A small servo motor drives a toothed belt in a robot's wrist, and needs a mount that lets the belt be tensioned. Take the motor's axis as zero, with u pointing away from the driven pulley, which is 162.5 mm off. The motor has a 50 mm pilot and four 5.5 mm flange holes on a 70 mm circle, at 45°; its screws go in from the motor's side. The mount lies on a milled ledge, a circle of 103 mm centred at u −7, with four M4 threads at u −22 and 7, v ±39. It must be able to move 2 mm either way along u without touching the ledge's wall. The belt pulls up to 133 N beyond its pretension. 800 mounts a year.

A flat plate does the whole job, so it is laser cut from S235, tapped and zinc plated. It is 5 mm thick, which gives the M5 motor screws one diameter of thread.

The centre hole is 50.4 mm and takes the motor's pilot. Four slots, 4.5 mm wide with 4 mm between their end centres, let plate and motor slide 2 mm each way along the belt. Once it is tight, four M4 screws hold it: at 3 kN each and a friction of 0.12 they resist 1.4 kN, about ten times the belt's working pull.

The outline follows the round ledge. Its rounded corners lie within 49.6 mm of the ledge's centre, and within 50.4 at the ends of the travel, so the plate clears the 51.5 mm wall everywhere. Nearly 5 mm of metal stays outside each slot.

CAD program (CadQuery, mm):

```python
"""J5 motor plate."""

import math
import cadquery as cq

CLEAR = {3: 3.4, 4: 4.5, 5: 5.5, 6: 6.6, 8: 9, 10: 11, 12: 13.5}
SMALL = dict(pilot=50, pcd=70, screw=5)
PLATE5_SCREWS, PLATE5_THICK = [(u, s * 39) for u in (-22, 7) for s in (-1, 1)], 5
PLATE5 = [(9, 39, 7), (-24, 39, 7), (-24, -39, 7), (9, -39, 7), (27, -22, 8), (27, 22, 8)]
PLATE5_SLOT = 4


def outline(circles):
    """The line stretched round circles (u, v, radius), taken anticlockwise; a negative radius is a hollow."""
    angles = []
    for (u, v, p), (s, t, q) in zip(circles, circles[1:] + circles[:1]):
        angles.append(math.atan2(t - v, s - u) - math.acos((p - q) / math.hypot(s - u, t - v)))

    def at(circle, angle):
        u, v, r = circle
        return u + r * math.cos(angle), v + r * math.sin(angle)

    line = cq.Workplane("XY").moveTo(*at(circles[-1], angles[-1]))
    for k, circle in enumerate(circles):
        start = angles[k - 1]
        swing = (angles[k] - start) % math.tau - (circle[2] < 0) * math.tau
        line = line.lineTo(*at(circle, start)).threePointArc(at(circle, start + swing / 2), at(circle, angles[k]))
    return line.close()


result = (
    outline(PLATE5)
    .extrude(PLATE5_THICK)
    .faces(">Z")
    .workplane(origin=(0, 0, 0))
    .hole(SMALL["pilot"] + 0.4)
    .polarArray(SMALL["pcd"] / 2, 45, 360, 4)
    .hole(SMALL["screw"])
    # slots that tension the belt
    .pushPoints(PLATE5_SCREWS)
    .slot2D(PLATE5_SLOT + CLEAR[4], CLEAR[4])
    .cutThruAll()
)
```
